A toy car's wheels charge its flywheel through this gear, which sits on the wheels' 3 mm axle. It drives a 10-tooth nylon bevel pinion at right angles, module 0.6, 20° pressure angle, 2.2 mm face, profile shifted out by 0.3 module, and should turn it 1.6 times as fast. Distances run along the axle from the pinion's axis: the axle has a collar with its face at 2.3 mm, is knurled beyond it, and enters a bearing whose face is at 7.6 mm. The tyres skid at 60 mN·m, which is the most it has to carry. Expect household dust, and grease from assembly only. We build 200,000 cars a year and each has one.

Sixteen teeth give the step-up of 1.6. The profile is shifted in by 0.3 module to match the pinion, and the gear comes out about 10 mm across. I mould it in acetal, which runs well against the nylon pinion and needs no cutting of bevel teeth.

At the middle of the face the radius is 3.9 mm, so 60 mN·m means 15.5 N on the teeth. Another 4.8 N pushes the gear along the axle toward the bearing. If its hub rubbed there, it would brake the car, so the hub ends at 7.0 mm, 0.6 mm short. The grip on the knurl passes the thrust to the axle instead.

The bore is 2.97 mm and nearly 4.7 mm long, and the gear is pressed on until it meets the collar, which sets the mesh. The hub is 5.4 mm across, leaving 1.2 mm of wall around the press fit. Its free end also takes the gate, where a stub touches nothing.

CAD program (FreeCAD, mm):

```python
"""Crown gear. z runs along the axle, from the pinion's axis toward the bearing. The hub's end runs free; knurl and axle take the teeth's thrust to the far wheel."""

from math import acos, atan2, cos, degrees, hypot, pi, radians, sin, tan

import FreeCAD as App
import Part
from FreeCAD import Vector

DRAFT = 0.7
GATE_ROOM = 0.6
TIGHT = 0.03  # under a knurl
LEAD = 0.3  # chamfer that leads one piece into another
SIDES = (1, -1)
PRESSURE, SHIFT, BACKLASH, DEDENDUM = radians(20), 0.3, 0.15, 1.25  # the last three in modules
SHAFT_D = 3
BEVEL_MODULE, PINION_TEETH, CROWN_TEETH, BEVEL_FACE = 0.6, 10, 16, 2.2
CONE_L = BEVEL_MODULE * hypot(PINION_TEETH, CROWN_TEETH) / 2
PLATE_W = 18
BEARING_T = 1.4
BEARING_X = (PLATE_W / 2 - BEARING_T, PLATE_W / 2)
CROWN_BACK, CROWN_HUB_D, CROWN_END = 5, 5.4, BEARING_X[0] - GATE_ROOM


def pillar(d, root, tip, draft=DRAFT):
    """A round boss or cored hole, d across at its root, that narrows toward its tip."""
    way = tip - root
    if not draft:
        return Part.makeCylinder(d / 2, way.Length, root, way)
    return Part.makeCone(d / 2, d / 2 - way.Length * tan(radians(draft)), way.Length, root, way)


def lead_in(d, mouth, way, size=LEAD):
    """The chamfer at the mouth of a bore that runs along way."""
    return Part.makeCone(d / 2 + size, d / 2 - size, 2 * size, mouth, way)


def involute(angle):
    return tan(angle) - angle


def tooth_points(teeth, module, shift):
    """Radius and half angle of a tooth at the foot, middle and tip of its involute flank."""
    base, tip = module * teeth / 2 * cos(PRESSURE), module * (teeth / 2 + 1 + shift)
    foot = max(base, root_radius(teeth, module, shift) + 0.6 * module)
    at_base = (pi / 2 + 2 * shift * tan(PRESSURE) - BACKLASH / 2) / teeth + involute(PRESSURE)
    return [(r, at_base - involute(acos(base / r))) for r in (foot, (foot + tip) / 2, tip)]


def root_radius(teeth, module, shift):
    return module * (teeth / 2 - DEDENDUM + shift)


def polar(radius, angle):
    return Vector(radius * cos(angle), radius * sin(angle), 0)


def cone_point(teeth, mate, height, toe=False):
    """Radius and distance from the apex of a bevel gear's point that lies so many modules above the pitch cone, at the heel or the toe."""
    cone, size = atan2(teeth, mate), 1 - toe * BEVEL_FACE / CONE_L
    return size * BEVEL_MODULE * (teeth / 2 + height * cos(cone)), size * BEVEL_MODULE * (mate / 2 - height * sin(cone))


def bevel_gear(teeth, mate, shift, back, turn=0):
    """A straight bevel gear with its apex at the origin, its back at z = back, and one gap turn degrees from +x."""
    cone = atan2(teeth, mate)
    virtual = teeth / cos(cone)  # the teeth of the spur gear that its back cone unrolls into
    pitch_r, heel = BEVEL_MODULE * virtual / 2, cone_point(teeth, mate, 1 + shift)
    root_x, floor = cone_point(teeth, mate, shift - DEDENDUM, toe=True)
    toe = cone_point(teeth, mate, 1 + shift, toe=True)
    flank = [(r, pi / virtual - half) for r, half in tooth_points(virtual, BEVEL_MODULE, shift)]

    # the gap is drawn with the pitch cone's line along z, then tilted into place
    sections = []
    for size in (0.5, 1.35):
        left, right = ([(polar(r, side * half) + Vector(-pitch_r, 0, CONE_L)) * size for r, half in flank] for side in SIDES)
        root = Vector(root_radius(virtual, BEVEL_MODULE, shift) - pitch_r, 0, CONE_L) * size
        out = Vector(size / 2, 0, 0)
        sections.append(Part.Wire([
            Part.Arc(left[0], left[1], left[2]).toShape(),
            Part.LineSegment(left[2], left[2] + out).toShape(),
            Part.LineSegment(left[2] + out, right[2] + out).toShape(),
            Part.LineSegment(right[2] + out, right[2]).toShape(),
            Part.Arc(right[2], right[1], right[0]).toShape(),
            Part.Arc(right[0], root, left[0]).toShape(),
        ]))
    gap = Part.makeLoft(sections, True, True)
    gap = gap.rotated(Vector(0, 0, 0), Vector(0, 1, 0), degrees(cone))

    profile = [(0, floor), (root_x - 0.1, floor), toe, heel, (heel[0], back), (0, back), (0, floor)]
    outline = Part.makePolygon([Vector(x, 0, z) for x, z in profile])
    gear = Part.Face(outline).revolve(Vector(0, 0, 0), Vector(0, 0, 1), 360)
    return gear.cut([gap.rotated(Vector(0, 0, 0), Vector(0, 0, 1), turn + 360 * k / teeth) for k in range(teeth)])


CROWN_SEAT = cone_point(CROWN_TEETH, PINION_TEETH, -SHIFT - DEDENDUM, toe=True)[1]

bore = SHAFT_D - TIGHT
crown = bevel_gear(CROWN_TEETH, PINION_TEETH, -SHIFT, CROWN_BACK)
crown = crown.fuse(pillar(CROWN_HUB_D, Vector(0, 0, CROWN_BACK), Vector(0, 0, CROWN_END)))
crown = crown.cut([
    pillar(bore, Vector(0, 0, 0), Vector(0, 0, CROWN_END), 0),
    lead_in(bore, Vector(0, 0, CROWN_SEAT), Vector(0, 0, 1), 0.2),
])

result = crown
Part.show(result)
```
